- The axle of a watch's pallet fork, which rocks 8.5° to either side 19,800 times an hour, for years between services.
- All heights are from the inner face of the lower jewel.
- Both jewels have 0.25 mm bores and are 0.35 mm thick. The upper one's inner face is at 0.70 mm.
- Fork and guard, two steel plates with 0.40 mm bores, lie on each other from 0.10 to 0.55 mm. They must sit square and not shift.
- End play: 0.02 to 0.10 mm.
- The drive is under 0.001 N at the escape tooth, so friction counts more than strength, except in a knock.
- 10,000 a year.

With so little force to spare, the pivots must be thin, hard and smooth. I make them 0.235 mm, which leaves 0.015 mm in the jewels, and let them end 0.08 mm short of the jewels' outer faces.

Their shoulders stand at 0.02 and 0.68 mm, so the arbor has 0.04 mm of end play. Between them lies a 0.41 mm seat for fork and guard, pressed by 0.01 mm. Such a short seat wouldn't keep thin plates square by itself, so above it I leave a collar 0.7 mm across and 0.13 mm thick, and the fork is pushed against its face. That also sets its height.

O1 tool steel hardens to 60 HRC and polishes well. The whole arbor, 1.24 mm long, is turned from wire in one chucking, which puts pivots, seat and collar on one axis. After hardening it is polished.

CAD program (FreeCAD, mm):

```python
"""Pallet arbor. The inner face of the lower jewel, from which the brief measures, lies at z = 1.1 (FLOOR)."""

import FreeCAD as App
import Part
from FreeCAD import Vector

PLAY = 0.015
TIGHT = 0.01
SHAKE = 0.02
JEWEL_H = 0.35
JEWEL = (1.1, 0.25)
PIVOT = JEWEL[1] - PLAY
SEATS = {"Centre": 1.1, "Third": 0.5, "Fourth": 0.5, "Escape": 0.38, "Fork": 0.4, "Roller": 0.6, "Balance": 0.7, "Collet": 0.6, "Ratchet": 0.75, "Reduction": 0.65,
         "Minute": 1.0, "Hour": 2.1, "Minute hand": 1.4, "Seconds hand": 0.6, "Seconds pipe": 0.3}  # bores that are pressed on arbors
FLOOR = 1.1
FORK_TOP = 1.65
PALLET_UNDER = 1.8


def shaft(start, *steps):
    """Steps of (diameter, the z where it ends)."""
    points = [Vector(0, 0, start)]
    for d, end in steps:
        points += [Vector(d / 2, 0, points[-1].z), Vector(d / 2, 0, end)]
    points.append(Vector(0, 0, points[-1].z))
    profile = Part.Face(Part.makePolygon(points + [points[0]]))
    return profile.revolve(Vector(0, 0, 0), Vector(0, 0, 1), 360)


PALLET_TOP = PALLET_UNDER + JEWEL_H
LOW_END = FLOOR - JEWEL_H + 0.08
PRESS = {name: d + TIGHT for name, d in SEATS.items()}
COLLAR_D = 0.7
PALLET_STEPS = [(PIVOT, FLOOR + SHAKE), (PRESS["Fork"], FORK_TOP), (COLLAR_D, PALLET_UNDER - SHAKE), (PIVOT, PALLET_TOP - 0.08)]

arbor = shaft(LOW_END, *PALLET_STEPS)

result = arbor
Part.show(result)
```
